A drone's spray tank is weighed by four load cells, and stands on each through a pad that stays on the tank when it is lifted out.

- Tank: HDPE, 4.5 mm wall, with a flat shoulder above each cell. The wall must not be pierced.
- Cell: a flat round seat 26 mm across, 15 mm below the shoulder. From it rises a pin 12 mm across and 14 mm high, with a 7 mm cross hole 6.5 mm above the seat.
- A bought lock pin, 5 mm across with a grip of 30 mm, goes sideways through pad and cell pin. It must not touch the cell's pin while the tank is weighed.
- Load: 380 N downward on the worst pad.
- The tank is lowered in by hand, half blind.
- Spray mix and fertiliser get everywhere.
- Yearly need: 1,600.

With no hole allowed in the tank, the pad has to be welded on, and that settles the material: HDPE welds to HDPE. A block sawn from bar, milled and drilled needs no mould.

Welded on, it measures 30 × 60 × 15 mm. The height equals the gap, the 30 mm width equals the lock pin's grip, and the length gives the hot-plate weld a large face: 380 N over 1,800 mm² is about 0.2 MPa. But the weld uses up about 1 mm of the pad and 1 mm of the shoulder. From a 15 mm block that would leave 13 mm, and the tank would stand on the tips of the 14 mm pins instead of on the seats. So the blocks are sawn 17 mm high, with the extra 2 mm on the weld face, and the jig stops the weld at 15 mm. The melt would also swell into an upright hole that ran right through, where only 1 mm is free above the pin. The hole therefore ends 14.5 mm from the pad's underside: that clears the pin by 0.5 mm and leaves 1.5 mm of solid pad under the weld. It is milled before welding, because afterwards the tank, which hangs some 400 mm below its shoulder, is in the cutter's way. The jig's pins fill the holes and hold up their floors while the weld is soft.

The upright hole is oblong, 13.5 mm along the pad and 15 mm across it for the 12 mm pin, so moulding and welding errors don't jam the tank or push sideways on a cell. A countersink to 18 mm leads the pin in. It leaves a ring between 18 and 26 mm on the seat, 276 mm², at 1.4 MPa.

The cross hole, 5.2 mm, lies 6.5 mm up. The lock pin then runs through the middle of the cell's 7 mm hole with 1 mm free all round, as long as the tank stands centred. But a round 14 mm hole would let the tank lie 1 mm off, and along the pad's length that would bring the lock pin against the cell's pin. With 13.5 mm the tank shifts lengthwise by 0.75 mm at most, and with 0.1 mm of play in the cross hole the lock pin still clears by 0.15 mm. Across the pad the lock pin only slides along the cell's hole, and the tank needs the room: the pads stand 390 mm apart, and 25 K of warming spreads them by some 1.6 mm more than the aluminium frame, 0.8 mm at each pad. Lengthwise they stand 231 mm apart and the same warming takes 0.5 mm at each, so the jig has to place them within 0.25 mm that way.

The part in CadQuery (millimetres), before it is welded:

```python
"""Tank pad, before welding. Hot-plate welded under the tank's shoulder, in a jig whose pins stand like the cells' and fill the pads' holes."""

import cadquery as cq

LOCK_PIN_PLAY = 0.2
TANK_PAD_W = 30
TANK_PAD_L = 60
TANK_PAD_H = 15  # as welded
TANK_PAD_MELT = 2  # the weld uses up 1 of the pad and 1 of the shoulder
TANK_PAD_HOLE = (15, 13.5)  # across the pad and along it
TANK_PAD_HOLE_DEPTH = 14.5  # blind, so that the melt stays out
TANK_PAD_SINK = 18
KEEPER_Z = 6.5
KEEPER_D = 5

hole = cq.Workplane("XY").slot2D(*TANK_PAD_HOLE).extrude(TANK_PAD_HOLE_DEPTH)
sink = cq.Workplane(obj=cq.Solid.makeCone(TANK_PAD_SINK / 2, 0, TANK_PAD_SINK / 2))  # countersink, 90 degrees
keeper = (
    cq.Workplane("YZ")
    .center(0, KEEPER_Z)
    .circle((KEEPER_D + LOCK_PIN_PLAY) / 2)
    .extrude(TANK_PAD_W / 2, both=True)
)

pad = (
    cq.Workplane("XY")
    .box(TANK_PAD_W, TANK_PAD_L, TANK_PAD_H + TANK_PAD_MELT, centered=(True, True, False))
    .cut(hole)
    .cut(sink)
    .cut(keeper)
)

result = pad
```
